1,000 housings a year, each closing a dry vacuum pump's last stage, sealing its two shafts and collecting the exhaust.

- Datum: front face, midway between shafts; x right seen from the rear, y up, z rearward, mm.
- Shafts at x ±50, 3,500 rpm: 55 diameter to z 34, then 60. Running gap 0.15. Lip seals 60 x 80 x 8 end at z 52, where the bearing housing begins.
- The last stage delivers round the right shaft through a slot between 32 and 48 radius, its round ends centred at 170° and 305°, clockwise from the left.
- Exhaust flange: underside, x 0, y -100, z 26; bore 30, M8 at ±32.
- Relief gas enters by a 16 mm gallery at (0, 64.5), a G1/8 vent from above.
- Nitrogen, 4 L/min, enters above, before the seals.
- Oil leaked behind them drains at (-55, -62.5).
- M12 rods (±122, ±72); 8 mm dowels (100, 84), (-100, ±84), both faces.
- The neighbours carry the O-rings: on both end faces round the two shafts at 77 radius, underneath in the flange. Their seats here are plain.
- Hot, powdery gas: cleanable passages, uncoated.

Three flows meet here: exhaust, relief gas and sealing nitrogen. Ductile iron, sand-cast and machined, can face the gas bare. I drill or mill every passage, so the casting needs no core and the gas meets machined walls.

- **Exhaust:** a kidney port 28 mm deep opens into a 24.5 mm cross passage, which meets a 30 mm bore down to the flange. The cross passage runs out to the right side under an M26 plug, so powder can be rodded out.
- **Relief:** a 20 mm bore on the outlet's own axis climbs between the shafts to the gallery. Relief and vent gas thus need no second outlet.
- **Shaft sealing:** each 55.3 mm bore has four grooves, 58 mm across and 2 mm wide. Behind them lies a 64 mm room, 12 mm long, for nitrogen. It flows forward through the 0.15 mm gap and keeps powder from the lip seal.
- **Leak drain:** a 5 mm hole leads oil from the rear face to a plug underneath.

CAD program (build123d, mm):

```python
"""Exhaust housing."""

from cmath import phase, rect
from math import degrees, radians
from build123d import *

PITCH_R = 50
BODY_W = 296
BODY_H = 200
BODY_CORNER = 40
DRAFT = 1
STOCK = 3
LEAD_IN = 0.5
SHAFTS = ((-PITCH_R, 0), (PITCH_R, 0))
INLET_SIDE = {2: 1, 3: -1, 4: 1, 5: -1}  # the shaft round which each claw stage's inlet port runs
PORT_R = 40
PORT_W = 16
OUTLET_PORT = {n: (170 if n == 5 else 100, 305) for n in INLET_SIDE}  # only the last stage compresses before its outlet opens
BYPASS_D, BYPASS_RISE, DOWNCOMER_D = 16, 64.5, 20
TIE_BOLTS = [(x, y) for x in (-122, 122) for y in (-72, 72)]
DOWELS = ((100, 84), (-100, -84), (-100, 84))
DOWEL_D = 8
DOWEL_DEPTH = 11
DOWEL_SLOT = (10, 8.02)
SIDE_SEAT_X = BODY_W / 2 - 2
RODDING_SEAT_D = 34
RODDING_THREAD = (26, 18)
EXHAUST_L, EXHAUST_PORT_DEPTH, EXHAUST_DROP, EXHAUST_CROSS_D, EXHAUST_BORE, EXHAUST_SCREW_X = 52, 28, 48, 24.5, 30, 32
PURGE_ROOM_D = 64
PURGE_ROOM_L = 12
TELL_TALE_AT, TELL_TALE_D = (-55, -62.5), 5  # drains the space between gas seals and oil seals
SHAFT_SEAL = (60, 80, 8)
COLLAR_D = 55
LABYRINTH_BORE, LABYRINTH, LABYRINTH_GROOVE = COLLAR_D + 0.3, (10, 15, 20, 25), (58, 2)  # the grooves are in the housing: diameter, width
G18, G14 = 9.73, 13.16  # G1/8 and G1/4
PITCH = {3: 0.5, 4: 0.7, 5: 0.8, 6: 1, 8: 1.25, 10: 1.5, 12: 1.75, 16: 2, G18: 0.907, G14: 1.337}
TAP_DEPTH = {4: 7, 5: 13, 6: 13, 8: 16, 10: 19, 12: 22, G18: 8, G14: 13}  # of blind threads
CLEAR = {3: 3.4, 4: 4.5, 5: 5.5, 6: 6.6, 8: 9, 10: 11, 12: 13.5, 16: 18}
X, Y, Z = Vector(1, 0, 0), Vector(0, 1, 0), Vector(0, 0, 1)
CUT, KEEP = Mode.SUBTRACT, Mode.INTERSECT
SIDES = (-1, 1)
FAR = 1000


def section_plane(axis, at):
    """The sketch plane square to an axis: (y, z) for x, (x, z) for y, (x, y) for z."""
    return {"x": Plane.YZ.offset(at), "y": Plane.XZ.offset(-at), "z": Plane.XY.offset(at)}[axis]


def push(sketch, axis, start, end, mode=Mode.ADD):
    """Extrudes a sketch along an axis."""
    way = {"x": X, "y": Y, "z": Z}[axis] * (end - start)
    add([Solid.extrude(section_plane(axis, start).from_local_coords(face), way) for face in sketch.faces()], mode=mode)


def rectangles(size, *places):
    """A sketch of rectangles (width, height), or (width, height, corner radius)."""
    with BuildSketch() as sketch, Locations(*(places or [(0, 0)])):
        RectangleRounded(*size) if len(size) == 3 else Rectangle(*size)
    return sketch.sketch


def circles(d, *places):
    with BuildSketch() as sketch, Locations(*(places or [(0, 0)])):
        Circle(d / 2)
    return sketch.sketch


def slots(length, width, *places, angle=0):
    with BuildSketch() as sketch, Locations(*(places or [(0, 0)])):
        SlotOverall(length, width, rotation=angle)
    return sketch.sketch


def slab(xs, ys, zs, mode=Mode.ADD):
    with Locations((sum(xs) / 2, sum(ys) / 2, sum(zs) / 2)):
        Box(abs(xs[1] - xs[0]), abs(ys[1] - ys[0]), abs(zs[1] - zs[0]), mode=mode)


def drill(d, depth, way, *mouths):
    add([Solid.make_cylinder(d / 2, depth, Plane(mouth, z_dir=way)) for mouth in mouths], mode=CUT)


def tap(d, way, *mouths, depth=None):
    """Blind threads, drilled three pitches deeper."""
    depth = depth or TAP_DEPTH[d]
    drill(d, depth, way, *mouths)
    drill(round(d - PITCH[d], 1), depth + 3 * PITCH[d], way, *mouths)


def drafted(sketch, start, end, angle=DRAFT, mode=Mode.ADD):
    """Extrudes a sketch along z, narrowing as a pattern does."""
    rising = Solid.extrude_taper(sketch.face(), Z * abs(end - start), angle)
    add((rising if end > start else rising.mirror(Plane.XY)).moved(Pos(Z=start)), mode=mode)


def polar(r, angle):
    return rect(r, radians(angle))


def xy(points):
    return [(point.real, point.imag) for point in points]


def spread(start, end, count):
    return [start + (end - start) * k / (count - 1) for k in range(count)]


def lead_in(d, z, way, *places, size=LEAD_IN):
    """The chamfers at the mouths of bores along z; way is the sign of z into the bore."""
    add([Solid.make_cone(d / 2 + size, d / 2 - size, 2 * size, Plane((x, y, z), z_dir=Z * way)) for x, y in places or [(0, 0)]], mode=CUT)


def body_outline():
    return rectangles((BODY_W, BODY_H + 2 * STOCK, BODY_CORNER))


def body_block(sketch, length):
    """The cast outline, drafted from its middle, with top and underside machined flat."""
    for end in (0, length):
        drafted(sketch, length / 2, end)
    slab((-FAR, FAR), (-BODY_H / 2, BODY_H / 2), (0, length), KEEP)


def dowel_slots(*places):
    """Each points at the middle between the shafts."""
    with BuildSketch() as sketch:
        add([slots(*DOWEL_SLOT, place, angle=degrees(phase(complex(*place)))) for place in places])
    return sketch.sketch


def dowel_sockets(length):
    """Three radial slots keep a hot section centred on a cooler one as it grows."""
    push(dowel_slots(*DOWELS), "z", length - DOWEL_DEPTH, length, CUT)


def through_holes(length):
    """For the tie rods, and reamed for the dowels of the front face."""
    push(circles(CLEAR[12], *TIE_BOLTS) + circles(DOWEL_D, *DOWELS), "z", 0, length, CUT)


def port(side, angles):
    """A kidney port round the shaft on that side."""
    with BuildSketch() as sketch:
        SlotArc(Edge.make_three_point_arc(*[(side * (PITCH_R - x), y) for x, y in xy(polar(PORT_R, a) for a in spread(*angles, 3))]), PORT_W)
    return sketch.sketch


def top_ports(floor, *places):
    """G1/8 ports whose tap drills go on down to a passage."""
    mouths = [(x, BODY_H / 2, z) for x, z in places]
    tap(G18, -Y, *mouths)
    drill(round(G18 - PITCH[G18], 1), BODY_H / 2 - floor, -Y, *mouths)


def bypass(start, end):
    push(circles(BYPASS_D, (0, BYPASS_RISE)), "z", start, end, CUT)


GAS_SEAL_Z = EXHAUST_L - SHAFT_SEAL[2]
PURGE_Z = GAS_SEAL_Z - PURGE_ROOM_L / 2
DOWNCOMER_TOP, TELL_TALE_DEPTH = BYPASS_RISE + BYPASS_D / 2 + 0.5, BODY_H / 2 + TELL_TALE_AT[1] + TELL_TALE_D
PLUG_THREAD, PLUG_DRILL = (10, 10), 9  # M10 x 1 and its depth

top, middle = BODY_H / 2, EXHAUST_L / 2
rodding = (SIDE_SEAT_X, -EXHAUST_DROP, middle)
with BuildPart() as housing:
    body_block(body_outline(), EXHAUST_L)
    through_holes(EXHAUST_L)
    dowel_sockets(EXHAUST_L)
    for z in LABYRINTH:
        push(circles(LABYRINTH_GROOVE[0], *SHAFTS), "z", z, z + LABYRINTH_GROOVE[1], CUT)
    for d, start in ((LABYRINTH_BORE, 0), (PURGE_ROOM_D, GAS_SEAL_Z - PURGE_ROOM_L), (SHAFT_SEAL[1], GAS_SEAL_Z)):
        push(circles(d, *SHAFTS), "z", start, EXHAUST_L, CUT)
    lead_in(SHAFT_SEAL[1], EXHAUST_L, -1, *SHAFTS)
    # the last outlet port, a cross passage with a rodding plug, and the bore down to the pipe
    push(port(-INLET_SIDE[5], OUTLET_PORT[5]), "z", 0, EXHAUST_PORT_DEPTH, CUT)
    drill(RODDING_SEAT_D, STOCK, X, rodding)
    drill(*RODDING_THREAD, -X, rodding)
    drill(EXHAUST_CROSS_D, SIDE_SEAT_X, -X, rodding)
    drill(EXHAUST_BORE, top - EXHAUST_DROP + EXHAUST_BORE / 2, Y, (0, -top, middle))
    tap(8, Y, *[(side * EXHAUST_SCREW_X, -top, middle) for side in SIDES])
    # the blow-off gallery comes down between the shafts, and the gear case's vent joins it
    bypass(0, middle)
    drill(DOWNCOMER_D, top + DOWNCOMER_TOP, Y, (0, -top, middle))
    top_ports(BYPASS_RISE, (0, middle))
    # seal purges, and the seals' tell-tale with its plug
    top_ports(0, *[(x, PURGE_Z) for x, _ in SHAFTS])
    push(circles(TELL_TALE_D, TELL_TALE_AT), "z", PURGE_Z, EXHAUST_L, CUT)
    drill(PLUG_DRILL, TELL_TALE_DEPTH, Y, (TELL_TALE_AT[0], -top, PURGE_Z))
    drill(*PLUG_THREAD, Y, (TELL_TALE_AT[0], -top, PURGE_Z))

result = housing.part
```
